The visible skirt of a thumb stick on a toy's hand controller: it joins the stick unit's stem to the thumb cap and keeps the opening in the shell covered.

Heights are from the stick's pivot.

- Stem: 4 mm in diameter with two flats 3 mm apart, top at 11.7 mm, free for the upper 4.7 mm. The part must not turn on it.
- Movement: 25° in any direction.
- Shell opening: a square 22.6 mm wide with corners of 7 mm radius, upper edge at 10.9 mm in the middle of each side, rising to 12.1 mm in the corners. Beneath, the shell is hollowed to a sphere of 14.9 mm radius about the pivot.
- Thumb cap: seats at 21.5 mm on a neck of under 6 mm, keyed against turning, held by a 1.7 mm tapping screw from above.
- It is fitted before the shell goes on.
- 200,000 a year, in a bright colour.

Because the stick tilts about one point, the skirt is part of a sphere about that point: 14.5 mm radius, 0.4 mm inside the shell's hollow at any tilt. The wall is 1.3 mm. Its rim lies 10° above the pivot's level. At full tilt the high side rises to 35°, while the opening's sides begin at about 41°, so no gap shows there. In a corner, at full diagonal tilt, about 1 mm does.

ABS moulds in the colour asked for, takes a tapping screw, and is stiff enough for a press fit. The mould parts at the hidden rim.

Inside, a boss carries the socket for the stem, 4.7 mm deep and 0.05 mm tight on both the round and the flats. The flats stop it turning.

A slim neck rises to 21.5 mm, with a flat on one side to key the thumb cap. The screw's 1.35 mm pilot hole stops 1.2 mm above the socket, so the screw thread has its own material and the stem keeps its seat.

The part in CadQuery (millimetres):

```python
"""Stick dome."""

import math
import cadquery as cq

BODY_PILOT = 1.35
DOME_R = 14.5
DOME_WALL = 1.3
NECK_D = 7
NECK_TOP = 21.5
STEM_D = 4
STEM_FLAT = 3
STEM_TOP = 11.7
STEM_GRIP = 4.7


def post(d, tip, root, draft=0.6):
    """A round boss or core pin, d across at its tip, that widens toward its root."""
    length = abs(root - tip)
    return cq.Workplane(
        obj=cq.Solid.makeCone(
            d / 2,
            d / 2 + length * math.tan(math.radians(draft)),
            length,
            cq.Vector(0, 0, tip),
            cq.Vector(0, 0, root - tip),
        )
    )


inner, rim = DOME_R - DOME_WALL, 10
rim_z = DOME_R * math.sin(math.radians(rim))
diagonal = math.sqrt(0.5)
dome = (
    cq.Workplane("XZ")
    .moveTo(math.sqrt(inner**2 - rim_z**2), rim_z)
    .lineTo(math.sqrt(DOME_R**2 - rim_z**2), rim_z)
    .threePointArc((DOME_R * diagonal, DOME_R * diagonal), (0, DOME_R))
    .lineTo(0, inner)
    .threePointArc((inner * diagonal, inner * diagonal), (math.sqrt(inner**2 - rim_z**2), rim_z))
    .close()
    .revolve(360, (0, 0, 0), (0, 1, 0))
    .union(post(NECK_D - 1.6, NECK_TOP, inner + 0.3, draft=3))
    .union(post(STEM_D + 2.8, STEM_TOP - STEM_GRIP, inner + 0.3))
)

# Socket, 0.05 tight on the stem and its flat; the thumb cap's screw goes in from above
socket = (
    cq.Workplane("XY", origin=(0, 0, STEM_TOP))
    .circle(STEM_D / 2 - 0.025)
    .extrude(-STEM_GRIP)
    .intersect(cq.Workplane("XY").box(STEM_D, STEM_FLAT - 0.05, 4 * STEM_TOP))
)
dome = dome.cut(socket).cut(post(BODY_PILOT, STEM_TOP + 1.2, NECK_TOP + 1, draft=0.3))
dome = dome.cut(
    cq.Workplane("XY", origin=(NECK_D / 2 - 1.4, 0, NECK_TOP - 1.5))
    .box(2, NECK_D, 2, centered=(False, True, False))
)

result = dome
```
